The patient lies on a cantilevered board that X-rays pass through. Carbon-fibre skins will be infused round a light core, which you design; 60 a year.

Measure from the clamped end. The finished board is 1,818 mm long, 444 mm wide between its clamps, and at most 270 mm wide over the last 350 mm at the head. Its top is one flat plane. Steel beams pass 64 mm below that plane near the clamp.

Two aluminium inserts, each 40 mm wide and 483 mm long, lie just inside the side skins from the clamped end. The skins are 4.5 mm thick up to 530 mm, then thin evenly to 1.5 mm at 680 mm, with all the change on their inner side. Side and tip skins are 1.5 mm.

A 227 kg patient is centred at 1,030 mm. The core must hardly show on the image.

Rigid foam barely shows on X-ray and carries the little shear there is: 2,227 N over 444 × 37 mm at the thin skins' start is 0.14 MPa. It is routed from a slab in two set-ups, one for each face.

Depth follows the bending. The core is 47 mm thick through the clamp, so the finished board is 56 mm deep and clears the beams. It tapers to 35.5 mm at 680 mm, 22.5 mm at 1,060 mm and 19.5 mm at the tip.

Where the skins thin out, the core's upper face rises by 3 mm over 150 mm. That keeps the finished top in one plane.

The core is 441 mm wide, narrowing to 261 mm at the head. Along the clamp it is cut back to 361 mm for the inserts. These recesses run 12 mm past the inserts' ends, so the cutter's 12 mm corner radius stays clear of their square corners.

CAD program (build123d, mm):

```python
"""Board core. X runs across the board, +Y to the head and Z up; the clamped end lies at y = 760, and the finished board's flat top at z = 972.5."""

from functools import cache
from build123d import *

X, Y, Z = Vector(1, 0, 0), Vector(0, 1, 0), Vector(0, 0, 1)
SIDES = (1, -1)
THIN = 1.5
SPAR_X = 222
TONGUE_END = 760
TOP_Z = 974
TOP_Y = (-352, 1243)
BOARD_PLAN = [(0, 2578, 0), (132, 2578, 45), (132, 2226, 15), (SPAR_X, 2170, 25)]  # x, y, corner
BOARD_UNDERSIDE = [(2580, 950), (1820, 947), (1440, 934), (1290, 916.5)]  # y, z
BOARD_SKIN, BOARD_INSERT = 1.5, 40  # with the foam, as dense to X-rays as 1.2 of aluminium
BOARD_TOP = TOP_Z - THIN  # the finished board's top: one plane from the tip through the clamp
BOARD_SKINS = (BOARD_SKIN, BOARD_SKIN, BOARD_SKIN, 4.5)  # upper and lower skin at each point of the underside: the root's extra plies drop off inward at 1 in 50
ADD, CUT, KEEP = Mode.ADD, Mode.SUBTRACT, Mode.INTERSECT


def both(half):
    return -half, half


FAR = both(3000)


def outline(points):
    """A flat face through (u, v) or (u, v, corner radius)."""
    with BuildSketch(mode=Mode.PRIVATE) as sketch:
        Polygon(*[p[:2] for p in points], align=None)
        for u, v, *r in points:
            if r and r[0]:
                fillet(sketch.vertices().sort_by_distance((u, v, 0))[0], r[0])
    face = sketch.sketch.face()
    return face if face.normal_at().Z > 0 else -face


def shrunk(face, by):
    inner = Face(face.outer_wire().offset_2d(-by, Kind.INTERSECTION)) if by else face
    return inner if inner.normal_at().Z > 0 else -inner


def prism(face, axis, span, mode=ADD):
    """Extrudes a face drawn in (y, z), (x, z) or (x, y) along the axis "x", "y" or "z"."""
    plane, way = {"x": (Plane.YZ, X), "y": (Plane.XZ, Y), "z": (Plane.XY, Z)}[axis]
    extrude(Pos(way * min(span)) * (plane * face), amount=abs(span[1] - span[0]), dir=way, mode=mode)


def board_plan(inset=0):
    half = [*BOARD_PLAN[1:], (SPAR_X, TONGUE_END - inset, 0)]
    return shrunk(outline([*half, *((-x, y, r) for x, y, r in half[::-1])]), inset)


def board_sides(inside):
    """(y, z) along the underside and along the top, from the tip to the root: of the skin's outside, or of its inside."""
    return [(y, z + t * inside) for (y, z), t in zip(BOARD_UNDERSIDE, BOARD_SKINS)], [(y, BOARD_TOP - t * inside) for (y, _), t in zip(BOARD_UNDERSIDE, BOARD_SKINS)]


@cache
def board_shape(inset):
    """The patient board; with inset, the room inside its skin, which is open at the clamped end."""
    with BuildPart() as body:
        under, top = board_sides(bool(inset))
        prism(board_plan(inset), "z", (0, TOP_Z))
        prism(outline([*under, (0, under[-1][1]), (0, top[-1][1]), *top[::-1]]), "x", FAR, KEEP)
    return body.part


INSERT_X, INSERT_Y = SPAR_X - BOARD_SKIN - BOARD_INSERT, (TONGUE_END, TOP_Y[1])


def insert_rooms():
    return [outline([(s * INSERT_X, 0), (s * 300, 0), (s * 300, INSERT_Y[1] + 12), (s * INSERT_X, INSERT_Y[1] + 12, 12)]) for s in SIDES]


@cache
def make_board_core():
    with BuildPart() as part:
        add(board_shape(BOARD_SKIN))
        for room in insert_rooms():
            prism(room, "z", FAR, CUT)
    return part.part


result = make_board_core()
```
